Piston rod for a cylinder of 40 mm bore that opens and shuts a pair of arms on a harvester head.

- Outer end: a bought rod eye, female M16, 28 mm deep, whose face is 64 mm from its pin.
- Inner end: an iron piston, tapped M14 x 1.5, 20 mm deep. Its face must sit 299 mm from the eye's pin.
- Between them the rod runs in a 20 mm guide bush, a polyurethane seal and a wiper.
- The cylinder's two pins move between 107 and 292 mm apart.
- Pressure is up to 200 bar in both directions: 25 kN pushing, 19 kN pulling.
- Resin, grit and rain reach the rod at every stroke.

Need: 300 a year, two in each head.

Bush and seal give the diameter, 20 mm. Grit and resin ask for a hard, smooth skin, so I buy chromed, hardened shafting and turn only the ends.

The full diameter runs for 299 - 64 = 235 mm, from the eye's face to the piston's. Buckling is no concern: taken as pinned over 299 mm, the rod stands about 180 kN against 25.

Pulling sets the ends. The weakest place is the undercut behind the M14 thread, 11.5 mm across: 19,000 / 104 mm² = 183 MPa. The M16 end has an undercut of 13 mm and sees less. Both undercuts let the thread run out, so that eye and piston seat on the rod's shoulders, which take the push.

The stubs are 22 mm long for the eye and 17 for the piston, so neither touches the bottom of its hole. Chamfers at the shoulders keep the seal from being cut when the rod goes in.

The model, in FreeCAD:

```python
"""Arm rod, along z: the eye's face is at z = 0 and the piston's at z = 235. The eye's pin, from which the brief measures, is at z = -64."""

import FreeCAD as App
import Part
from FreeCAD import Vector

ARM_ROD_D = 20
ARM_ROD_L = 235

edge = 1.0

# (diameter, z) corners of the half section, with its chamfers and grooves
corners = [
    (0, -22),
    (16 - 2 * edge, -22),
    (16, -22 + edge),
    (16, -4),
    (13, -4),
    (13, 0),
    (ARM_ROD_D - 2 * edge, 0),
    (ARM_ROD_D, edge),
    (ARM_ROD_D, ARM_ROD_L - edge),
    (ARM_ROD_D - 2 * edge, ARM_ROD_L),
    (11.5, ARM_ROD_L),
    (11.5, ARM_ROD_L + 3),
    (14, ARM_ROD_L + 3),
    (14, ARM_ROD_L + 17 - edge),
    (14 - 2 * edge, ARM_ROD_L + 17),
    (0, ARM_ROD_L + 17),
]

points = [Vector(d / 2, 0, z) for d, z in corners]
section = Part.Face(Part.makePolygon(points + points[:1]))

result = section.revolve(Vector(0, 0, 0), Vector(0, 0, 1), 360)
Part.show(result)
```
